Grippers are bolted to a robot arm by ISO 9409-1-31.5-4-M5, which asks for four M5 threads on Ø31.5 at 45°, a Ø20 centring recess and a Ø5 pin hole at 0°, and the arm's aluminium nose needs a face that meets it. Measured from the floor of the nose's Ø40.04 seat, its rim is at 6 mm and the tool's face must lie at 9 mm; the floor has three M3 threads on Ø31.5 at 90°, 180° and 270°, and a Ø5 dowel at 0° that stands out 3 mm. Tools weigh up to 3 kg, twist reaches 19 N m, tools are changed often, and 300 flanges are needed a year.

Tools come and go, and M5 threads and a pin hole in aluminium would wear, so this is a separate disc of C45 steel, turned and nickel plated against rust.

It is Ø40 × 9 mm. The Ø20 recess is 6 mm deep and a Ø10 hole goes on through the floor. The disc stands 3 mm proud of the nose, so a tool wider than the nose still seats on steel.

The three M3 screws use the free places on the same Ø31.5 circle, between the M5 threads. Their heads are sunk 3.5 mm, below the tool's face.

The pin hole is reamed right through: the nose's dowel fills the rear 3 mm, and the tool's pin has the other 6 mm. One hole thus lines up both. If the dowel took all the twist, it would carry 19 / 0.01575 = 1.2 kN, or 61 MPa in shear.

CAD program (build123d, mm):

```python
"""Tool flange."""

import functools
import math
from types import SimpleNamespace as Sizes
from build123d import *

LEAD = 0.5  # lead-in of a bore
PORT_M = 10
TOOL_D, TOOL_T, TOOL_FACE, TOOL_PCD, TOOL_PILOT = 40, 9, 160, 31.5, 20  # ISO 9409-1-31.5-4-M5, holes
TOOL_PIN = Sizes(d=5, length=10)
THREAD_PITCH = {3: 0.5, 4: 0.7, 5: 0.8, 6: 1.0, PORT_M: 1.0}
CLEARANCE = {3: 3.4, 4: 4.5, 5: 5.5, 6: 6.6}
DRILL_POINT = math.tan(math.radians(20)) / 2


def polar(radius, angle, centre=(0, 0)):
    return centre[0] + radius * math.cos(math.radians(angle)), centre[1] + radius * math.sin(math.radians(angle))


def ring(pcd, count, start=0, centre=(0, 0)):
    return [polar(pcd / 2, start + 360 * k / count, centre) for k in range(count)]


def level(z, at=(0, 0), out=1):
    return Plane((*at, z), x_dir=(1, 0, 0), z_dir=(0, 0, out)).location


def spots(place, points, lift=0):
    return [place * Pos(u, v, lift) for u, v in points]


TOOL_PIN_AT, *TOOL_SCREWS = ring(TOOL_PCD, 4)  # the nose's pin takes the back of the tool's pin hole


def spun(profile, place=Location()):
    """The solid of the closed profile (radius, z) about the place's z axis."""
    return place * Solid.revolve(Face(Wire.make_polygon([(r, 0, z) for r, z in profile])), 360, Axis.Z)


FEATURES = []  # what the last piece built asks of lathe and mill, in order


def feature(kind, name, **sizes):
    FEATURES.append(Sizes(kind=kind, name=name, **sizes))


def cut(tool, places):
    add([place * tool for place in places], mode=Mode.SUBTRACT)


def turned(profile):
    """Revolves the profile (diameter, z) about z. It runs up the outside and down the inside; outer corners are broken 0.3, or by a third number."""
    points = []
    for a, b, c in zip(profile[-1:] + profile[:-1], profile, profile[1:] + profile[:1]):
        before, here, after = (Vector(p[0] / 2, p[1]) for p in (a, b, c))
        into, onward, edge = (here - before).normalized(), (after - here).normalized(), b[2] if len(b) > 2 else 0.3
        points += [here - into * edge, here + onward * edge] if b[0] and edge and into.cross(onward).Z > 0.9 else [here]
    points = [(p.X, p.Y) for p in points]
    feature("turn", "profile", points=points)
    with BuildSketch(Plane.XZ) as section:
        Polygon(*points, align=None)
    revolve(section.sketch, axis=Axis.Z)


def bored(name, places, d, depth, over=0.0, fit=False, in_line=False):
    """A round pocket from `over` above the place; a fit is H7, with a lead-in. One `in_line` is finished through the seat opposite."""
    feature("bore", name, places=places, d=d, depth=depth, over=over, fit=fit, in_line=in_line)
    lead = min(LEAD, depth / 2.5)
    mouth = [(d / 2, -lead), (d / 2 + lead, 0)] if fit else [(d / 2, over)]
    cut(spun([(0, -depth), (d / 2, -depth), *mouth, (0, mouth[-1][1])]), places)


def drilled(name, places, d, depth, over=0.0, blind=False, reamed=False, sunk=0):
    """A drilled or reamed hole; `sunk` is the diameter of a 90 degree countersink."""
    feature("hole", name, places=places, d=d, depth=depth, over=over, blind=blind, reamed=reamed, sunk=sunk)
    core = round(d, 1) - 0.2 if reamed else d
    tip = [(0, -depth - reamed - core * DRILL_POINT), (core / 2, -depth - reamed), *[(core / 2, -depth)] * reamed] if blind else [(0, -depth)]
    mouth = [(d / 2, (d - sunk) / 2), (sunk / 2, 0)] if sunk else [(d / 2, over)]
    cut(spun([*tip, (d / 2, -depth), *mouth, (0, mouth[-1][1])]), places)


def tapped(name, places, m, depth, blind=True):
    core, drill = m - THREAD_PITCH[m], depth + 2 * THREAD_PITCH[m]
    feature("thread", name, places=places, m=m, pitch=THREAD_PITCH[m], depth=depth, drill=drill, blind=blind)
    tip = [(0, -drill - core * DRILL_POINT), (core / 2, -drill), (core / 2, -depth)] if blind else [(0, -depth)]
    cut(spun([*tip, (m / 2, -depth), (m / 2, 0), (0, 0)]), places)


@functools.cache
def make_tool_flange():
    """ISO 9409-1-31.5-4-M5. z = 0 is the wrist's bending axis: the floor of the nose's seat lies at z = 151, the tool's face at z = 160."""
    low, face = TOOL_FACE - TOOL_T, level(TOOL_FACE)
    with BuildPart() as flange:
        turned([(TOOL_D, low, LEAD), (TOOL_D, TOOL_FACE, LEAD), (TOOL_PILOT, TOOL_FACE, LEAD), (TOOL_PILOT, TOOL_FACE - 6), (10, TOOL_FACE - 6), (10, low)])
        tapped("tool screws", spots(face, ring(TOOL_PCD, 4, 45)), 5, TOOL_T, blind=False)
        drilled("tool pin", spots(face, [TOOL_PIN_AT]), TOOL_PIN.d, TOOL_T, reamed=True)
        bored("screw head recesses", spots(face, TOOL_SCREWS, -3.5), 6, 0, over=3.5)
        drilled("flange screws", spots(face, TOOL_SCREWS, -3.5), CLEARANCE[3], TOOL_T - 3.5)
    return flange.part


result = make_tool_flange()
```
